A small web of skin in front of a dragon wing's arm, in the hollow between shoulder and wrist.

- Datum: the wing's hinge line; x along it toward the tail, z outward in the wing's plane.
- The arm is foam in two halves that meet in this plane. Its middle passes (-110, 110), (-84, 345), (-104, 398), (-160, 438) and (-225, 484), with radii of 42, 32, 33, 28 and 28 mm. The web is glued between the halves.
- A steel tube of 25 mm runs inside the arm, close to that line. The web must not ride up on it.
- Near the body, a fabric seal lies up to about 55 mm out from the hinge line.
- The wing beats 15 times a minute outdoors, and the web shouldn't flutter.
- 40 a year, for left and right wings.

Flat fabric does this job: the web carries no load and only has to look like skin. I cut it by laser from 1 mm cloth. As it is flat, one shape turned over serves the other wing.

Its rear edge follows the arm at 22.5 mm from the steel tube's axis. That leaves 10 mm between cloth and tube, or about 5 mm at (-76, 384), where the tube's bend of 50 mm radius cuts the corner. It still puts the edge inside the foam: by some 20 mm at the shoulder and about 4 mm at the wrist, where the arm is thinnest.

The inner edge is straight, at z = 96, well clear of the shoulder's seal. The front edge runs from (-140, 96), some 11 mm inside the foam, to the wrist in a hollow arc, drawn in by about 23 mm at the middle. A hollow edge pulls tight if both its ends are held, while a straight or bulging one would leave loose cloth to flap at every beat.

That is why the inner corner lies in the arm, where the foam grips it as it grips the end at the wrist. With the corner at (-222, 96), the web would fill more of the hollow, but the corner would hang free, some 70 mm in front of the foam, and flutter.

CAD program (build123d, mm):

```python
"""Front membrane, drawn flat: X as in the brief, Y for the brief's z, and the cloth's thickness along Z from 0."""

from itertools import pairwise
from build123d import *

WING_ROOT = -110
WING_FRONT = [(-140, 96), (-165, 285)]  # the front edge: its inner end, which the arm's foam grips, and the middle of its arc
MEMBRANE = 1
LIMB_TUBE = 25
SOCKET_SPAN = (-48, 72)
FOOT_COLLAR = (28, 3)
SPAR = [(WING_ROOT, SOCKET_SPAN[1] + FOOT_COLLAR[1]), (WING_ROOT, 170), (-76, 384), (-222, 481)]


def clear_of(points, gap):
    """A line beside the one through points, to its right."""
    points = [Vector(p[:2]) for p in points]
    normals = [(b - a).normalized().cross(Vector(0, 0, 1)) for a, b in pairwise(points)]
    return [p + (u + v) * (gap / (1 + u.dot(v))) for p, u, v in zip(points, [normals[0], *normals], [*normals, normals[-1]])]


spar = clear_of([(WING_ROOT, WING_FRONT[0][1]), *SPAR[1:]], -LIMB_TUBE / 2 - 10)
with BuildPart() as membrane:
    with BuildSketch():
        with BuildLine():
            Polyline(WING_FRONT[0], *spar)
            ThreePointArc(spar[-1], WING_FRONT[1], WING_FRONT[0])
        make_face()
    extrude(amount=MEMBRANE)

result = membrane.part
```
